Two 0.8 mm nylon lines in a toy arm meet end to end at a buckle that a child can open with two fingers, and this is the half that receives. Its mate has two springy prongs, 2.7 mm high (from 1.5 mm below the line's centre to 1.2 mm above it) and 8.1 mm across their outer faces, with a barb on each that stands out to 10 mm across; the barbs' ledges must catch 4 mm behind the joint's zero point, and the prongs' tips reach 8.2 mm behind it. The line lies on the buckle's centreline and pulls with up to 20 N, the whole buckle slides 27 mm with it in the open, and at least 8 mm below the line is free. 120,000 are needed each year.

With 20 N on two small ledges, sliding snaps and a line that must not cut in, acetal is the right plastic, and this volume calls for injection moulding.

The prongs enter through a gate about 8.5 mm wide. Each barb then overlaps the gate's rear edge by about 0.7 mm over 2.7 mm of height, so 10 N a side presses with about 5 MPa. Behind the gate the top is open, and the fingers can pinch the prongs together. A 2.2 mm floor carries on under them.

The gate needs a roof, or the prongs could lift out. I leave it open underneath, so the mould's core forms the roof from below and no slide is needed.

The line lies in a groove in the tail and locks through two 1.1 mm holes, 3 mm apart. The underside is 3.8 mm below the centreline, inside the free 8 mm.

The model, in FreeCAD:

```python
"""Buckle socket."""

import math
import FreeCAD as App
import Part
from FreeCAD import Vector

DRAFT = 1


def rect(x0, x1, y0, y1, r=0):
    return [(x0, y0, r), (x1, y0, r), (x1, y1, r), (x0, y1, r)]


def both_sides(points):
    """An outline from its half on one side of the X axis."""
    return [*points, *((p[0], -p[1], *p[2:]) for p in reversed(points) if p[1])]


def outline(points, grow=0, z=0):
    """A closed outline through corners (x, y) or (x, y, radius), moved outward by grow."""
    corners = [Vector(p[0], p[1], z) for p in points]
    hand = math.copysign(1, sum(a.cross(b).z for a, b in zip(corners, corners[1:] + corners[:1])))
    arcs = []
    for k, corner in enumerate(corners):
        a = (corner - corners[k - 1]).normalize()
        b = (corners[(k + 1) % len(corners)] - corner).normalize()
        turn = math.atan2(a.cross(b).z, a.dot(b))
        here = corner + Vector(a.y + b.y, -a.x - b.x, 0) * (hand * grow / (1 + a.dot(b)))
        r = points[k][2] if len(points[k]) > 2 else 0
        r = r and max(r + grow * math.copysign(1, turn * hand), 0.2)
        lead = r * math.tan(abs(turn) / 2)
        crown = here + (b - a).normalize() * (r / math.cos(turn / 2) - r) if r else None
        arcs.append((here - a * lead, crown, here + b * lead))
    edges = []
    for (start, crown, end), after in zip(arcs, arcs[1:] + arcs[:1]):
        if crown is not None:
            edges.append(Part.Arc(start, crown, end).toShape())
        edges.append(Part.LineSegment(end, after[0]).toShape())
    return Part.Wire(edges)


def lean(height, draft=DRAFT):
    return abs(height) * math.tan(math.radians(draft))


def block(points, z0, z1, draft=DRAFT):
    """The outline stands at z0 and narrows toward z1."""
    return Part.makeLoft([outline(points, 0, z0), outline(points, -lean(z1 - z0, draft), z1)], True, True)


GATE, GATE_HALF = (-4, -1), 4.2
BUCKLE_Z = (-3.8, -1.6, 1.4, 2.6)       # the socket's underside, floor, roof and top


def line_groove():
    """Each half's line lies in this, and locks in two holes in its floor."""
    return block(rect(-20, 20, -0.6, 0.6), -0.5, 3, -DRAFT)


def buckle_gate():
    """Open underneath, so that the mould can form the roof."""
    return block(rect(GATE[0] - 0.1, 2, -GATE_HALF - 0.1, GATE_HALF + 0.1), BUCKLE_Z[0], BUCKLE_Z[2], 0.8)


low, floor, _, top = BUCKLE_Z
part = block(both_sides([(GATE[1], 6.6, 1), (-8, 6.6, 1), (-11, 3.2), (-17, 2.6, 1.5)]), low, floor, 2)
part = part.fuse(block(rect(*GATE, -6.5, 6.5, 0.8), floor - 0.5, top))
part = part.fuse(block(both_sides([(-8.4, 3.2), (-16.8, 2.4, 1.3)]), floor - 0.5, 1.5, 2))
part = part.removeSplitter()
part = part.cut(buckle_gate())
part = part.cut(line_groove().translated(Vector(-28, 0, 0)))
for x in (-14.5, -11.5):
    part = part.cut(Part.makeCylinder(1.1 / 2, 1 - low, Vector(x, 0, low - 1)))

result = part
Part.show(result)
```
